Design the lid of a small worm gearbox for a window actuator: 4,000 a year, greased, inside a splash-proof box.

x along the box, y up, z from its mounting face.
- Case joint z = 39, x = 0 to 76, y = ±23.5. M4 at (58, -19), (17, 19), (4.5, -19), (70, -7.5); dowels 3 mm at (72.5, -20), (3.5, 20).
- Bearings: 15 x 5 at (41.4, 1.5) from z = 39; 13 x 5 at (21.5, -9) from z = 54.
- Worm wheel: 22 mm, on the second axis, z = 46 to 53.
- Worm, 10 mm, along x at y = 5, z = 49.5, thrust 100 N: brake drum and bearing, both 16 mm, x = -6.25 to 10.5; bush 6 mm, flange 9 mm, x = 28.5 to 34.5.
- Motor plate at x = -6.5: M3 at (y, z) = (-16.5, 45.5), (19, 66.5). The motor screws' heads, 5.6 mm, stand 2.4 mm out of it at (-7.5, 49.5), (17.5, 49.5).
- Circuit board, z = 64: M3 at (39, ±18.5), (62, 18.5).
- Cover: M3 at (73, 0), z = 71; M4 from the end, z = 52.5. Inside of its end wall: x = 76.9 at z = 39, 76.3 at z = 71.

The lid holds the worm and the wheel's upper bearing in one stiff piece. The wheel's lower bearing sits in the case, so the lid keeps the worm square to its wheel only with the help of the joint and its dowels. It is die-cast in A380, with a slide in the die for the worm's tunnel.

A 3 mm plate closes the case. A dome of 12.2 mm inside radius covers the 22 mm wheel and carries its upper bearing. The tunnel is bored in line from the motor's end: 16 mm for drum and bearing up to a shoulder, then 6 mm for the bush. The shoulder takes the worm's thrust in one direction.

The upright flange for the motor plate is a little over 4 mm thick, with two hollows for the motor screws' heads. Three round posts carry the board over the dome. A square post rises to z = 71 for the cover, and the same post takes the end screw.

Each bearing seat on the upright shafts is 0.4 mm deeper than its bearing, so that the shafts can't be jammed endways. The two dowels locate the lid on the case.

The part in FreeCAD (millimetres):

```python
"""Gear lid."""

import FreeCAD as App
import Part
from FreeCAD import Vector
from math import cos, radians, sin, sqrt, tan

RACK = 10
RACK_Y = -3
MODULE = 1
SHIFT = 0.3
BOX_L = 160
SEAM_Z = 33
WALL = 3
DRAFT = 1
SLOPE = tan(radians(DRAFT))
COVER_SCREW_X = 73
POST_TOP = 71
PLUG_Z = 52.5
MOTOR_X = -8.5
MOTOR_Y = 5
MOTOR_Z = 49.5
MOTOR_HOLES = 25
MOTOR_PLATE_T = 2
MOTOR_PLATE = [(-25.5, -10), (17.5, -10), (17.5, 20.5), (10.5, 20.5), (1, 11), (-25.5, 11)]
PLATE_SCREWS = [(-21.5, -4), (14, 17)]
PINION_Z, OUTPUT_Z, MIDDLE_Z, WHEEL_Z = 12, 32, 63, 20
OUTPUT_MODULE = 0.8
FINE_MODULE = 0.6
WORM_MODULE = 1
WORM_D = 8
PINION_R, WHEEL_R = MODULE * PINION_Z / 2, WORM_MODULE * WHEEL_Z / 2
MIDDLE_Y, WHEEL_Y = 1.5, MOTOR_Y - WHEEL_R - WORM_D / 2
OUTPUT = (58, RACK_Y + RACK / 2 - MODULE + PINION_R + SHIFT * MODULE)
MIDDLE = (OUTPUT[0] - sqrt((OUTPUT_MODULE * (PINION_Z + OUTPUT_Z) / 2) ** 2 - (OUTPUT[1] - MIDDLE_Y) ** 2), MIDDLE_Y)
WHEEL = (MIDDLE[0] - sqrt((FINE_MODULE * (PINION_Z + MIDDLE_Z) / 2) ** 2 - (MIDDLE_Y - WHEEL_Y) ** 2), WHEEL_Y)
LEAD_IN = 0.3
SEAT_PLAY = 0.009
END_FLOAT = 0.4
BEARINGS = {"688": (8, 10.6, 16, 5), "696": (6, 8.9, 15, 5), "624": (4, 6.9, 13, 5)}  # ZZ, clearance C3: bore, inner ring, outside, width
WORM_BUSH = (3, 6, 6, 9, 1.5)  # ISO 2795, sintered bronze
CASE_X1 = 76
CASE_H = 47
CASE_R = 4
LID_Z = 39
PLATE_T = 3
FACE_STOCK = 0.3
LID_TOP = LID_Z + PLATE_T
THROUGH_SCREW = (70, -7.5)
LID_SCREWS = [(58, -19), (17, 19), (4.5, -19)]
DOWELS = [(72.5, -20), (3.5, 20)]
DOWEL_D = 3
POST_THREAD_DEEP = 7.5
POST_PLAY = 0.2
SEAT_STOCK, SEAT_LEDGE, SEAT_WALL = 0.25, 1.25, 2.1
DOME_R, DOME_Z, DOME_WALL, TUNNEL_R, FLANGE_T = 12.2, 54, 1.9, 6.6, 4.5  # the lid's rooms for wheel and worm, and its flange
HEAD_RELIEF = (6.5, 3)  # in the flange, for the motor screws' heads
LID_SEATS = [(MIDDLE, "696", LID_Z), (WHEEL, "624", DOME_Z)]
DRUM_END = 14
WORM_SHOULDER, WORM_BUSH_AT, WORM_WALL_END = DRUM_END + BEARINGS["688"][3], 38.5, 43
MAIN_X = 40
MAIN_Z = 64
MAIN_HOLES = [(-1, 18.5), (-1, -18.5), (22, 18.5)]
MAIN_POSTS = [(MAIN_X + x, y) for x, y in MAIN_HOLES]


def outline(points, rounds):
    """A closed wire through the points; rounds gives the radius at a point's index."""
    corners = []
    for i, p in enumerate(points):
        if i not in rounds:
            corners.append([p])
            continue
        r = rounds[i]
        a = (points[i - 1] - p).normalize()
        b = (points[(i + 1) % len(points)] - p).normalize()
        half = a.getAngle(b) / 2
        inward = (a + b).normalize()
        corners.append([p + a * (r / tan(half)), p + inward * (r / sin(half) - r), p + b * (r / tan(half))])
    edges = []
    for i, corner in enumerate(corners):
        edges.append(Part.LineSegment(corners[i - 1][-1], corner[0]).toShape())
        if len(corner) == 3:
            edges.append(Part.Arc(*corner).toShape())
    return Part.Wire(edges)


def rounded_rectangle(x, y, z, length, width, r):
    """A level wire with its low corner at x, y."""
    points = [Vector(x, y, z), Vector(x + length, y, z), Vector(x + length, y + width, z), Vector(x, y + width, z)]
    return outline(points, dict.fromkeys(range(4), r))


def tapered_block(x, y, z, length, width, r, high, taper):
    """A rounded block that narrows upwards on all sides."""
    inset = high * tan(radians(taper))
    low = rounded_rectangle(x, y, z, length, width, r)
    top = rounded_rectangle(x + inset, y + inset, z + high, length - 2 * inset, width - 2 * inset, r - inset)
    return Part.makeLoft([low, top], True, True)


def half_section(points):
    """What lies between an outline of (radius, z) and the axis."""
    points = [(0, points[0][1]), *points, (0, points[-1][1]), (0, points[0][1])]
    return Part.Face(Part.makePolygon([Vector(x, 0, z) for x, z in points]))


def polar(r, angle):
    return r * cos(angle), r * sin(angle)


def turned(section, at=(0, 0)):
    """A half section revolved about an upright axis."""
    return section.revolve(Vector(0, 0, 0), Vector(0, 0, 1), 360).translated(Vector(at[0], at[1], 0))


def cast_boss(d, high, draft):
    """A round boss with its draft and a radius at its root."""
    points = [(0, -1), (d / 2 + 0.9, -1), (d / 2 + 0.9, 0), (d / 2, 0), (d / 2 - high * tan(radians(draft)), high), (0, high)]
    return turned(Part.Face(outline([Vector(x, 0, z) for x, z in points], {3: 0.8})))


def cored_seat(size, mouth, way, extra=0):
    """Half section of a bearing's pocket as cast, with a relief under the inner ring; way is +1 if it goes up from the mouth."""
    _, _, outside, wide = BEARINGS[size]
    r, ledge, deep = outside / 2 - SEAT_STOCK, outside / 2 - SEAT_LEDGE, wide + extra
    steps = [(r, 0), (r - 0.4, deep - SEAT_STOCK), (ledge, deep - SEAT_STOCK), (ledge - 0.15, deep + 0.5)]
    return half_section([(x, mouth + way * z) for x, z in steps])


def bearing_seat(size, mouth, way, extra=0):
    """Half section of the same seat as bored, with its lead-in."""
    _, _, outside, wide = BEARINGS[size]
    r = (outside + SEAT_PLAY) / 2
    return half_section([(r + LEAD_IN, mouth), (r, mouth + way * LEAD_IN), (r, mouth + way * (wide + extra))])


def motor_face(along=0):
    """A plane across the motor's axis, in the box."""
    turn = App.Rotation(Vector(0, 1, 0), Vector(0, 0, 1), Vector(1, 0, 0), "ZXY")
    return App.Placement(Vector(MOTOR_X + along, MOTOR_Y, MOTOR_Z), turn)


def motor_hole(r, deep, at=(0, 0)):
    """A hole along the motor's axis, from the motor's face."""
    return Part.makeCylinder(r, deep, motor_face().multVec(Vector(at[0], at[1], 0)), Vector(1, 0, 0))


def worm_arch(r, end):
    """The outside of the lid round the worm, from the flange to a drafted end."""
    lean, low = radians(1.5), LID_Z + 1 - MOTOR_Z
    side = [polar(r, lean), (r / cos(lean) - low * tan(lean), low)]
    points = [Vector(-x, y, 0) for x, y in side] + [Vector(x, y, 0) for x, y in reversed(side)]
    arc = Part.Arc(points[-1], Vector(0, r, 0), points[0]).toShape()
    section = Part.Face(Part.Wire([arc, *Part.makePolygon(points).Edges]))
    arch = section.extrude(Vector(0, 0, end)).transformed(motor_face(MOTOR_PLATE_T + 1).toMatrix())
    beyond = Part.makeBox(100, 100, 100, Vector(0, -50, -50))
    beyond.rotate(Vector(0, 0, 0), Vector(0, 1, 0), -1.5)
    beyond.translate(motor_face(end).Base)
    return arch.cut(beyond)


def worm_room():
    """The tunnel for brake, bearing and worm, as cast."""
    r, step = BEARINGS["688"][2] / 2 - SEAT_STOCK, WORM_SHOULDER - SEAT_STOCK
    room = turned(half_section([(r, 1), (r - 0.7, step), (TUNNEL_R, step), (TUNNEL_R - 0.8, WORM_BUSH_AT - SEAT_STOCK)]))
    return room.transformed(motor_face().toMatrix())


def dome_section(cap):
    """The outside of the lid over the worm wheel and its bearing."""
    r, boss, roof = DOME_R + DOME_WALL, BEARINGS["624"][2] / 2 + SEAT_WALL, DOME_Z + DOME_WALL
    points = [(0, LID_Z), (r, LID_Z), (r - 0.5, roof), (boss, roof), (boss - 0.25, DOME_Z + cap), (0, DOME_Z + cap)]
    return Part.Face(outline([Vector(x, 0, z) for x, z in points], {2: 1, 3: 1, 4: 1}))


def gear_lid_casting():
    face, cap = LID_Z - FACE_STOCK, BEARINGS["696"][3] + END_FLOAT + 2
    post_out = BOX_L / 2 - WALL - (face - SEAM_Z) * SLOPE - POST_PLAY
    (low_y, _), (high_y, _), (_, flange_top), *brow = MOTOR_PLATE
    flange_h = MOTOR_Z + flange_top - face
    flange_x = MOTOR_X + MOTOR_PLATE_T - FACE_STOCK - flange_h * SLOPE

    plate = tapered_block(flange_x + 1.5, -CASE_H / 2, face, CASE_X1 - flange_x - 1.5, CASE_H, CASE_R, LID_TOP - face, 3)
    boss = cast_boss(BEARINGS["696"][2] + 2 * SEAT_WALL, LID_Z + cap - LID_TOP, 2.5)
    added = [boss.translated(Vector(*MIDDLE, LID_TOP))]
    added.append(turned(dome_section(cap), WHEEL))
    added.append(worm_arch(BEARINGS["688"][2] / 2 + SEAT_WALL, WORM_SHOULDER + 2))
    added.append(worm_arch(TUNNEL_R + DOME_WALL, WORM_WALL_END))
    boss = cast_boss(7, MAIN_Z - LID_TOP, 1.1)
    added += [boss.translated(Vector(*at, LID_TOP)) for at in MAIN_POSTS]
    # flange for the motor's plate
    flange = tapered_block(flange_x, MOTOR_Y + low_y, face, FLANGE_T + 1, high_y - low_y, 1.2, flange_h, DRAFT)
    corner = [*brow, (low_y, flange_top), brow[0]]
    corner = Part.Face(Part.makePolygon([Vector(x, y, -2 * FLANGE_T) for x, y in corner]))
    corner = corner.extrude(Vector(0, 0, 4 * FLANGE_T)).transformed(motor_face().toMatrix())
    added.append(flange.cut(corner))
    ends = []
    for z in (0, POST_TOP - face):  # post for the cover
        half_x, half_y = post_out - COVER_SCREW_X - z * SLOPE, 7.3 / 2 - z * SLOPE
        ends.append(rounded_rectangle(COVER_SCREW_X - half_x, -half_y, face + z, 2 * half_x, 2 * half_y, 1))
    added.append(Part.makeLoft(ends, True, False))
    lid = plate.multiFuse(added).removeSplitter()

    cores = [Part.makeCone(1.6, 1.6 - 6 * tan(radians(4)), 6, Vector(COVER_SCREW_X - 1, 0, face))]
    deep = DOME_Z - face
    cores.append(Part.makeCone(DOME_R, DOME_R - deep * tan(radians(2.5)), deep, Vector(*WHEEL, face)))
    for at, size, mouth in LID_SEATS:
        cores.append(turned(cored_seat(size, mouth - FACE_STOCK, 1, FACE_STOCK + END_FLOAT), at))
    cores.append(worm_room())
    for core in cores:
        lid = lid.cut(core)
    return lid


# machined faces: the joint with the case and the motor's flange
lid = gear_lid_casting().common(Part.makeBox(100, 100, 100, Vector(MOTOR_X + MOTOR_PLATE_T, -50, LID_Z)))

bores = [turned(bearing_seat(size, mouth, 1, END_FLOAT), at) for at, size, mouth in LID_SEATS]
for d, places in ((4.5, [*LID_SCREWS, THROUGH_SCREW]), (DOWEL_D + 0.03, DOWELS)):
    for at in places:
        bores.append(Part.makeCylinder(d / 2, 50, Vector(*at, LID_Z - 1)))
seat = turned(bearing_seat("688", MOTOR_PLATE_T, 1, DRUM_END - MOTOR_PLATE_T))
bores.append(seat.transformed(motor_face().toMatrix()))
bores.append(motor_hole(WORM_BUSH[3] / 2 + 0.5, WORM_BUSH_AT))
bores.append(motor_hole(WORM_BUSH[1] / 2, WORM_WALL_END + 1))
for y in (-MOTOR_HOLES / 2, MOTOR_HOLES / 2):
    bores.append(motor_hole(HEAD_RELIEF[0] / 2, MOTOR_PLATE_T + HEAD_RELIEF[1], (y, 0)))
for at in PLATE_SCREWS:
    bores.append(motor_hole(1.5, MOTOR_PLATE_T + FLANGE_T + 1, at))
bores.append(Part.makeCylinder(2, 10, Vector(COVER_SCREW_X - 5, 0, PLUG_Z), Vector(1, 0, 0)))
for at in [(COVER_SCREW_X, 0, POST_TOP), *[(*at, MAIN_Z) for at in MAIN_POSTS]]:
    bores.append(Part.makeCylinder(1.5, POST_THREAD_DEEP, Vector(*at), Vector(0, 0, -1)))
    bores.append(Part.makeCylinder(1.25, POST_THREAD_DEEP + 2, Vector(*at), Vector(0, 0, -1)))
for bore in bores:
    lid = lid.cut(bore)

result = lid.removeSplitter()
Part.show(result)
```
